Six greased pivot pins in the lifting gear of an underwater crawler must be kept from turning and from sliding out, and this part does it for one pin. The pin is 20 mm thick and stands 10 mm out of an 8 mm steel plate. It has a slot on one side whose flat floor lies 6.9 mm from the pin's axis; the slot runs from just below the plate's surface to 4.6 mm above it. The plate has two M6 threads, 18 mm out from the axis on the slot's side and 10 mm to either side of centre. If the joint drags with 12.3 kN on the pin, it tries to turn with about 18 N m. The owner removes it on site with a spanner; 360 a year, wet and muddy.

A flat plate lying in the slot does both jobs: its faces stop the pin from sliding and its straight edge stops it from turning. I make it 4 mm thick, which leaves 0.6 mm under the slot's upper side, so it can be pushed in without a fight.

Its edge sits 7 mm from the pin's axis, 0.1 mm off the slot's floor. When the pin tries to turn, the floor's corner bears on that edge 7.1 mm from the centre, with 18 / 0.0071 = 2.5 kN. The nearer of the two M6 bolts takes 2.5 × 17.1 / 20 = 2.1 kN of this, about 106 MPa in shear.

The plate is 20 × 38 mm with 4 mm corners and two 6.6 mm holes. It is cut by laser from S355 and painted, with no bends or threads. Two bolts and the pin's grease nipple out, and the pin is free.

The model, in FreeCAD:

```python
"""Pin keeper."""

import FreeCAD as App
import Part
from FreeCAD import Vector

CLEAR = {3: 3.4, 4: 4.5, 6: 6.6, 8: 9, 10: 11, 12: 13.5, 16: 17.5}
KEEPER_L = 38
KEEPER_W = 20
KEEPER_T = 4
KEEPER_EDGE = 7
KEEPER_BOLTS = [(18, -10), (18, 10)]

keeper = Part.makeBox(KEEPER_W, KEEPER_L, KEEPER_T, Vector(KEEPER_EDGE, -KEEPER_L / 2, 0))
corners = [e for e in keeper.Edges if e.BoundBox.ZLength > KEEPER_T / 2]
keeper = keeper.makeFillet(4, corners)
for x, y in KEEPER_BOLTS:
    keeper = keeper.cut(Part.makeCylinder(CLEAR[6] / 2, KEEPER_T + 2, Vector(x, y, -1)))

result = keeper
Part.show(result)
```
